- Housing that carries a robot's last joint and is itself turned by the joint before it.
- Origin: crossing of the two axes. z points to the tool, x to the forearm.
- Forearm side: joint output Ø69.9 with its flat face at x = 72; sixteen M3 threads on Ø62 (first at 11.25° from z), Ø3 dowel at z = 31, Ø28 cable hub. An O-ring round the output needs a Ø70 bore at x = 78.6. The forearm's head ends at x = 82 and must not be touched.
- Tool joint: enters from +z. Register Ø79.9, seat at z = 86; twelve M3 screws on Ø74 reach 7 mm past it. Body Ø64, back to z = 22, plus plugs. A lip seal needs a Ø80 bore at z = 120.
- Two trim rings, bore Ø88.25, slide on from z = 120 to z = 76.
- Peak torques: 96 N m about x, 44 N m about z.
- Screw heads and plugs must be reachable.
- Coolant, hosing, knocks; IP67.
- Yearly need: 300.

Every gram here hangs at the end of the arm, so the housing is a thin aluminium shell: A356, sand cast round one core with 5 mm walls, then heat treated to T6. The joint faces, the bores, the nose's outside and the cover's seam are milled.

The nose is a plain Ø88 cylinder round the Ø80 bore. That leaves 4 mm of wall and a straight seat for the trim rings. Behind the tool joint's seat the metal runs on for 12 mm, for M3 threads 9 mm deep.

On the forearm side a Ø70 recess, 9 mm deep, takes the joint's output. The web behind it is 7 mm thick with a Ø44 cable hole, and a spot face levels it for the screw heads. At 96 N m each screw position has to hold 96 / 0.031 / 16 = 194 N by friction.

The corner away from both joints is cut off by a 45° plane through the origin. A driver reaches the forearm screws through it before the tool joint goes in, and fingers reach that joint's plugs afterwards. Six M3 threads take the cover. The two holes nearest the nose end close to the bore round the motor. At Ø67 that bore would leave them only 0.1 mm of metal; the drill would break through, and water could creep in along the threads. So it is milled to Ø65, which leaves 1.1 mm of metal at the holes and 0.5 mm of air round the Ø64 body.

The model, in build123d:

```python
"""Wrist."""

import math
from dataclasses import dataclass
from functools import cache
from build123d import *

WRIST_OFFSET = 145
J5_SEAM = 63
J6_SEAM = 120
SEAM_GAP = 1
DOWEL_FIT = 0.02  # so tight in the output flange, and so loose in the link
CORNER_GROOVE = 1.4
LEAD_IN = 0.5
PITCH = {2.5: 0.45, 3: 0.5, 4: 0.7, 5: 0.8, 6: 1, 8: 1.25, 16: 1.5}
TAP_DRILL = {2.5: 2.05, 3: 2.5, 4: 3.3, 5: 4.2, 6: 5, 8: 6.8, 16: 14.5}
CLEARANCE = {2.5: 2.9, 3: 3.4, 4: 4.5, 5: 5.5, 6: 6.6}
HEAD = {2.5: 4.5, 3: 5.5, 4: 7, 5: 8.5, 6: 10}  # ISO 4762
DRILL_POINT = 118
WRIST_ROWS = ((81, 50, 81, -50, 50, 2), (66, 49, 60, -57, 49, 2), (51, 48, 7, -71, 50, 2),
              (48, 51, -39, -55, 49, 2), (47, 57, -43, 3, 49, 2), (47, 66, -46, 50, 48, 2),
              (47, 76, -47, 76, 47, 2))
WRIST_WALL = 5
WEB_FILLET = 3
FAR = 400


@dataclass(frozen=True)
class Cover:
    """A cap cut from a link's skin by a slanted plane; its screws stand at (along the slant, +-across)."""
    rows: tuple
    slant: float
    offset: float
    screws: tuple
    thread: float
    wall: float
    centre_z: float = 0
    ribbed: tuple = ()  # screws that stand clear of the wall, and are tied to it by a rib
    gate_end: int = 1  # the end of the slant at which the melt comes in

    @property
    def plane(self):
        normal = Vector(1, 0, 0).rotate(Axis.Y, -self.slant)
        return Plane(Vector(0, 0, self.centre_z) + normal * self.offset, normal.rotate(Axis.Y, -90), normal)

    @property
    def spots(self):
        return [(t, side * y) for t, y in self.screws for side in ((1, -1) if y else (1,))]

    boss_d = property(lambda c: 3 * c.thread)
    rib = property(lambda c: 0.6 * c.wall)
    seat = property(lambda c: c.thread)
    screw_length = property(lambda c: 2 * c.thread + 4)
    tap_depth = property(lambda c: 2 * c.thread + 1)
    lug_depth = property(lambda c: 3 * c.thread + 2)


WRIST_COVER = Cover(WRIST_ROWS, 225, 0, ((-49, 20), (2, 43), (67, 22)), 3, 3)
LUG_REACH = 22
PAD_ROOT = 22
MARK_D, MARK_DEPTH, MARK_BITE = 3, 6, 0.5
WRIST_END = WRIST_ROWS[-1][1]
WRIST_STEP_D = 88
CAP_BORE = 19
SPIGOT = 2.5
BEARING_LIP = 1.5
WAVE_WASHER = 0.5
CLIP_THICK = 0.7
CLIP_PLAY = 0.05
CLIP_GROOVE = 0.8
CLIP_DEPTH = 0.5
STANDOFF_HEIGHT = 6
ENCODER_DISC, ENCODER_GAP, READER_THICK = 3.5, 0.5, 2
HEAT_PLATE_THICK = 5.5
BRAKE_STEP = 1
THERMAL_PAD_GAP = 1.2


@dataclass(frozen=True)
class Board:
    """A ring-shaped servo drive; sockets stand at (radius, angle), and cables of these diameters pass its hole at lane_r."""
    name: str
    kit: str  # of standoffs, screws and grommet
    d: float
    hole: float
    circle: float
    screw: float
    notch: float
    lane_r: float
    cables: tuple
    sockets: tuple

    def socket(self, name):
        return next((r, a) for n, r, a in self.sockets if n == name)


SMALL_BOARD = Board("Small", "Small", 60, 20, 52, 2.5, 8, 5.5, (("power", 4), ("bus", 3.5), ("user", 6), ("air", 6)),
                    (("motor", 25, 90), ("power in", 24, 160), ("power out", 24, 200), ("bus in", 25, 264), ("bus out", 25, 288), ("encoder", 25, 314), ("brake", 25, 338)))


@dataclass(frozen=True)
class Size:
    """One size of joint module. Z is its axis, 0 at the seam, and the output looks toward +Z."""
    name: int
    gear_d: float  # hat-type strain wave unit with its crossed roller bearing
    gear_circle: float
    gear_ring: float
    output_d: float
    output_circle: float
    output_proud: float
    sleeve_d: float
    cam_width: float
    screw: float
    cord: float  # of the O-rings
    back_groove: float  # bore of the O-ring groove in the flexspline's back
    face_groove: float  # and of that in the circular spline's face, if it has one
    gear_screw_length: float
    link_screw_length: float
    dowel: float
    dowel_length: float
    seam_seal: float
    seat_play: float  # of the module in its castings
    wall: float  # motor housing flange
    seat_ring: float  # tapped ring of the casting
    seat_bore: float
    flange: float  # output flange
    hub: float
    link_flange: float
    link_hole: float
    housing_d: float
    stator_d: float
    stator_length: float
    rotor_d: float
    bearing: tuple  # name, bore, outside, width
    rotor_seat: float
    nose_d: float
    nose_press: float  # under wave generator and brake hub: twice the tolerance of the ground seat
    shaft_bore: float
    shaft_seal: tuple  # outside, width
    nose_seal_d: float
    tube_d: float
    tube_wall: float
    brake_length: float
    motor_screw: float
    motor_screw_length: float
    lead_r: float
    lead_d: float
    board: Board
    land: tuple  # length and width of the heat plate's lands, and of their pads
    lands: tuple  # x, y and turn of each: as near under a half bridge as encoder and plug pins allow
    reliefs: tuple = ()  # angles

    gear_screws, output_screws = 12, 16
    groove = property(lambda s: CORNER_GROOVE * s.cord)
    gear_front = property(lambda s: -(s.seam_seal + s.screw + 2))
    gear_back = property(lambda s: s.gear_front - s.gear_ring)
    seat = property(lambda s: s.gear_back - s.wall)
    output_face = property(lambda s: s.gear_front + s.output_proud)
    flange_face = property(lambda s: s.output_face + s.flange)
    link_back = property(lambda s: s.flange_face + s.link_flange)
    spot_d = property(lambda s: s.output_circle + HEAD[s.screw] + 3)
    sleeve_bore = property(lambda s: s.sleeve_d - 2)
    spline_bore = property(lambda s: s.sleeve_d + 0.5)
    cam_front = property(lambda s: s.output_face - SPIGOT - 1.5)
    cam_back = property(lambda s: s.cam_front - s.cam_width)
    journal = property(lambda s: s.bearing[1])
    bearing_d = property(lambda s: s.bearing[2])
    bearing_width = property(lambda s: s.bearing[3])
    race_d = property(lambda s: s.journal + (s.bearing_d - s.journal) / 3)
    lip_bore = property(lambda s: math.ceil(s.race_d + 1))
    seal_width = property(lambda s: s.shaft_seal[1])
    clip_wall = property(lambda s: s.seat + s.bearing_width + CLIP_THICK + CLIP_PLAY)
    clip_groove = property(lambda s: (s.journal - 2 * CLIP_DEPTH, s.clip_wall - CLIP_GROOVE, s.clip_wall))  # diameter, from, to
    clip_d = property(lambda s: math.floor(s.race_d))
    hub_front = property(lambda s: s.seat + s.bearing_width + BEARING_LIP + s.seal_width)
    stator_front = property(lambda s: s.seat - 2)
    housing_end = property(lambda s: s.stator_front - s.stator_length - SPIGOT - 1)
    rear_bearing = property(lambda s: s.housing_end + SPIGOT - s.bearing_width)
    plate_back = property(lambda s: s.rear_bearing - WAVE_WASHER - 2)
    brake_back = property(lambda s: s.plate_back - s.brake_length)
    shaft_end = property(lambda s: s.brake_back - ENCODER_GAP - ENCODER_DISC)
    shaft_nose = property(lambda s: s.output_face - SPIGOT + s.seal_width)
    reader_back = property(lambda s: s.shaft_end - ENCODER_GAP - READER_THICK)
    tube_end = property(lambda s: s.reader_back - ENCODER_GAP - ENCODER_DISC)
    tube_front = property(lambda s: s.flange_face + s.hub - 2)
    tube_bore = property(lambda s: s.tube_d - 2 * s.tube_wall)
    board_face = property(lambda s: s.reader_back - STANDOFF_HEIGHT)
    motor_circle = property(lambda s: (s.housing_d + s.stator_d) / 2)
    brake_pilot = property(lambda s: s.housing_d - 2 * BRAKE_STEP)
    heat_plate_back = property(lambda s: s.brake_back - HEAT_PLATE_THICK)
    reader_d = property(lambda s: s.nose_d + 14)
    reader_foot = property(lambda s: 2 * s.board.screw + 1)
    land_face = property(lambda s: s.board_face + THERMAL_PAD_GAP)


SIZE_20 = Size(20, gear_d=90, gear_circle=84, gear_ring=19, output_d=70, output_circle=62, output_proud=14, sleeve_d=51, cam_width=8,
               screw=3, cord=1, back_groove=72, face_groove=54, gear_screw_length=30, link_screw_length=20, dowel=3, dowel_length=12,
               seam_seal=6, seat_play=0.1, wall=5, seat_ring=9, seat_bore=77, flange=7, hub=6, link_flange=7, link_hole=44, housing_d=74, stator_d=60, stator_length=26, rotor_d=39,
               bearing=("6706", 30, 37, 4), rotor_seat=32, nose_d=28, nose_press=0.03, shaft_bore=23.5, shaft_seal=(37, 4), nose_seal_d=35, tube_d=22, tube_wall=1.5,
               brake_length=14, motor_screw=3, motor_screw_length=30, lead_r=25, lead_d=5, board=SMALL_BOARD,
               land=(8, 6), lands=((-19, 16, 50), (20, 15, -53)), reliefs=(56, -56))
SIZE_17 = Size(17, gear_d=80, gear_circle=74, gear_ring=18, output_d=60, output_circle=54, output_proud=14, sleeve_d=44, cam_width=7,
               screw=3, cord=1, back_groove=62, face_groove=0, gear_screw_length=30, link_screw_length=16, dowel=3, dowel_length=20,
               seam_seal=6, seat_play=0.1, wall=5, seat_ring=10, seat_bore=65, flange=5, hub=5, link_flange=6.5, link_hole=CAP_BORE, housing_d=64, stator_d=50, stator_length=26, rotor_d=30,
               bearing=("6704", 20, 27, 4), rotor_seat=22, nose_d=18, nose_press=0.025, shaft_bore=13.5, shaft_seal=(28, 4), nose_seal_d=24, tube_d=12, tube_wall=1,
               brake_length=14, motor_screw=3, motor_screw_length=30, lead_r=20.5, lead_d=5, board=SMALL_BOARD,
               land=(8, 6), lands=((-16.5, 11.5, 55), (0, 20, 0), (17.5, 10.5, -59)))
SPOT_FACE = 2  # depth of the spot face under a link's bolts
SPOT_CUTTER = 4


def facing(origin, normal):
    """A joint face of a link, with its X in the link's plane of symmetry."""
    return Plane(origin, (0, 0, 1) if normal[0] else (1, 0, 0), normal)


UP, LEFT = (0, 0, 1), (-1, 0, 0)
J5_IN_WRIST = facing((WRIST_OFFSET - J5_SEAM, 0, 0), LEFT)
J6_IN_WRIST = facing((0, 0, J6_SEAM), UP)


def polar(r, angle):
    return r * math.cos(math.radians(angle)), r * math.sin(math.radians(angle))


def bolt_circle(d, count, start=None):
    return [polar(d / 2, (180 / count if start is None else start) + k * 360 / count) for k in range(count)]


def turned(points, breaks=(), size=LEAD_IN, rounds=(), radius=0):
    """A body of revolution about Z from corners (diameter, z); breaks and rounds name the corners that are chamfered and filleted."""
    with BuildPart() as body:
        with BuildSketch(Plane.XZ) as half:
            Polygon(*[(d / 2, z) for d, z in points], align=None)
            corner = lambda k: half.vertices().sort_by_distance((points[k][0] / 2, points[k][1], 0))[0]
            if breaks:
                chamfer([corner(k) for k in breaks], size)
            if rounds:
                fillet([corner(k) for k in rounds], radius)
        revolve(axis=Axis.Z)
    return body.part


def rod(d, z0, z1):
    return Solid.make_cylinder(d / 2, abs(z1 - z0), Plane.XY.offset(min(z0, z1)))


def drilled_depth(thread, depth):
    return depth + math.ceil(3 * PITCH[thread])


@cache
def tapped(thread, depth):
    """A blind tapped hole that goes down from z = 0."""
    core, floor = TAP_DRILL[thread], -drilled_depth(thread, depth)
    point = core / 2 / math.tan(math.radians(DRILL_POINT / 2))
    return turned([(0, 0), (0, floor - point), (core, floor), (core, -depth), (thread, -depth), (thread, 0)])


def at_spots(plane, spots, shape, z=0):
    return [plane.location * Pos(x, y, z) * shape for x, y in spots]


def slab(plane, z0, z1, d=FAR):
    return plane.location * rod(d, z0, z1)


def steered(rows, u):
    """The row at u, 0 to 1, on the cubic B-spline whose control rows are given."""
    spans = len(rows) - 3
    knots = [0] * 3 + [k / spans for k in range(spans + 1)] + [1] * 3
    first = min(int(u * spans), spans - 1)
    near = [list(row) for row in rows[first:first + 4]]
    for level in (1, 2, 3):
        for k in range(3, level - 1, -1):
            share = (u - knots[first + k]) / (knots[first + k + 4 - level] - knots[first + k])
            near[k] = [a + (b - a) * share for a, b in zip(near[k - 1], near[k])]
    return near[3]


def link_section(rows, u, wall):
    """One section of a bent tube, drawn in by wall."""
    row, before, after = steered(rows, u), steered(rows, max(u - 0.01, 0)), steered(rows, min(u + 0.01, 1))
    edges = [Vector(row[k], 0, row[k + 1]) for k in (0, 2)]
    inward = [Vector(after[k + 1] - before[k + 1], 0, before[k] - after[k]).normalized() for k in (0, 2)]
    hand = math.copysign(wall, (edges[1] - edges[0]).dot(inward[0] + inward[1]))
    inner, outer = edges[0] + inward[0] * hand, edges[1] - inward[1] * hand
    middle, reach, width, fullness, quarters = (inner + outer) / 2, (outer - inner) / 2, Vector(0, row[4] - wall, 0), row[5], []
    for a, b in ((reach, width), (width, -reach), (-reach, -width), (-width, reach)):
        points = [middle + (a * c + b * s) / (abs(c) ** fullness + abs(s) ** fullness) ** (1 / fullness) for c, s in (polar(1, 15 * k) for k in range(7))]
        quarters.append(Edge.make_spline(points, [b * (math.pi / 12), a * (-math.pi / 12)], parameters=list(range(7)), scale=False))
    return Face(Wire(quarters))


@cache
def skin(rows, wall=0):
    """A link's outer body, or with wall the room in it."""
    count = 4 * (len(rows) - 3)
    with BuildPart() as body:
        loft([link_section(rows, k / count, wall) for k in range(count + 1)])
    return body.part


def beyond(cover, z=0):
    """All that lies on a cover's side of its seam."""
    t = (cover.screws[0][0] + cover.screws[-1][0]) / 2
    return cover.plane.location * Pos(t, 0) * rod(FAR, z, FAR / 2)


def lugs(cover, z0, z1, draft=0, ribbed=()):
    """A boss round each cover screw, run out into the wall."""
    middle = (cover.screws[0][0] + cover.screws[-1][0]) / 2
    with BuildPart() as bosses:
        with BuildSketch(cover.plane.offset(z0)):
            for t, y in cover.spots:
                outward = Pos(t, y) * Rot(0, 0, math.degrees(math.atan2(2 * y, t - middle)))
                if cover.screws.index((t, abs(y))) in ribbed:
                    with Locations(outward):
                        Circle(cover.boss_d / 2)
                        Rectangle(LUG_REACH + cover.boss_d, cover.rib, align=(Align.MIN, Align.CENTER))
                else:
                    with Locations(outward * Pos(LUG_REACH / 2, 0)):
                        SlotCenterToCenter(LUG_REACH, cover.boss_d)
        extrude(amount=z1 - z0, taper=-draft)
    return bosses.part


def cover_holes(cover):
    return at_spots(cover.plane, cover.spots, tapped(cover.thread, cover.tap_depth))


def zero_mark(plane, d, z0, z1, side=-1):
    """The notch at a seam that a joint's zero is read by."""
    across = plane.y_dir.Y * side * (d / 2 - MARK_BITE)
    return plane.location * Pos(0, across) * rod(MARK_D, z0, z1)


def seat_bore(plane, s):
    """The bore that takes a module and its seam seal."""
    return plane.location * turned([(0, 0), (0, s.seat), (s.gear_d, s.seat), (s.gear_d, -LEAD_IN), (s.gear_d + 2 * LEAD_IN, 0)])


def seat_tap_depth(s):
    depth = s.gear_screw_length - s.gear_ring - s.wall + 2
    return depth if depth < s.seat_ring else s.seat_ring + 3


def seat_holes(plane, s):
    return at_spots(plane, bolt_circle(s.gear_circle, s.gear_screws), tapped(s.screw, seat_tap_depth(s)), s.seat)


def link_web(plane, s):
    return slab(plane, -FAR / 10, s.link_back + SPOT_FACE, 2 * s.gear_d)


def cored(hollow, *webs):
    """The room in a casting, less the webs (plane, solids) that cross it; each runs into the wall with a fillet."""
    with BuildPart() as room:
        add(hollow)
        for plane, solids in webs:
            for solid in solids:
                add(solid, mode=Mode.SUBTRACT)
                for z in {round(plane.to_local_coords(f.center()).Z, 2) for f in solid.faces().filter_by(plane)}:
                    corners = [e for f in room.faces().filter_by(plane) if abs(plane.to_local_coords(f.center()).Z - z) < 0.01 for e in f.edges()]
                    if corners:
                        fillet(corners, WEB_FILLET)
    return room.part


def link_socket(plane, s):
    """The recess that takes a module's output flange, the cable hole, and the spot face for the bolts."""
    mouth, top = s.output_d + 2 * LEAD_IN, s.link_back + SPOT_CUTTER
    return plane.location * turned([(0, SEAM_GAP), (mouth, SEAM_GAP), (s.output_d, SEAM_GAP + LEAD_IN), (s.output_d, s.flange_face), (s.link_hole, s.flange_face),
                                    (s.link_hole, s.link_back), (s.spot_d, s.link_back), (s.spot_d, top), (0, top)])


def output_holes(plane, s, z0, z1, dowel_play=0):
    bolts = at_spots(plane, bolt_circle(s.output_circle, s.output_screws), rod(CLEARANCE[s.screw], z0, z1))
    return bolts + at_spots(plane, [(s.output_circle / 2, 0)], rod(s.dowel + dowel_play, z0, z1))


def link_holes(plane, s):
    return output_holes(plane, s, s.flange_face, s.link_back, DOWEL_FIT)


def wrist_body():
    with BuildPart() as body:
        add(skin(WRIST_ROWS))
        add(rod(WRIST_STEP_D, WRIST_END, J6_SEAM))
    return body.part


def wrist_room():
    s = SIZE_17
    with BuildPart() as room:
        add(cored(skin(WRIST_ROWS, WRIST_WALL), (J5_IN_WRIST, [link_web(J5_IN_WRIST, SIZE_20)]), (J6_IN_WRIST, [slab(J6_IN_WRIST, 0, s.seat - s.seat_ring - 2)])))
        add(lugs(WRIST_COVER, -WRIST_COVER.lug_depth, PAD_ROOT), mode=Mode.SUBTRACT)
        add(slab(J6_IN_WRIST, s.seat + 1, s.brake_back, s.seat_bore))  # milled; any wider, it nears the cover's holes
    return room.part


with BuildPart() as wrist:
    add(wrist_body())
    add(beyond(WRIST_COVER), mode=Mode.SUBTRACT)
    add(wrist_room(), mode=Mode.SUBTRACT)
    add([seat_bore(J6_IN_WRIST, SIZE_17), link_socket(J5_IN_WRIST, SIZE_20)], mode=Mode.SUBTRACT)
    add([*seat_holes(J6_IN_WRIST, SIZE_17), *link_holes(J5_IN_WRIST, SIZE_20), *cover_holes(WRIST_COVER)], mode=Mode.SUBTRACT)
    add(zero_mark(J5_IN_WRIST, 2 * WRIST_ROWS[0][4], 0, SEAM_GAP + MARK_DEPTH, 1), mode=Mode.SUBTRACT)

result = wrist.part
```
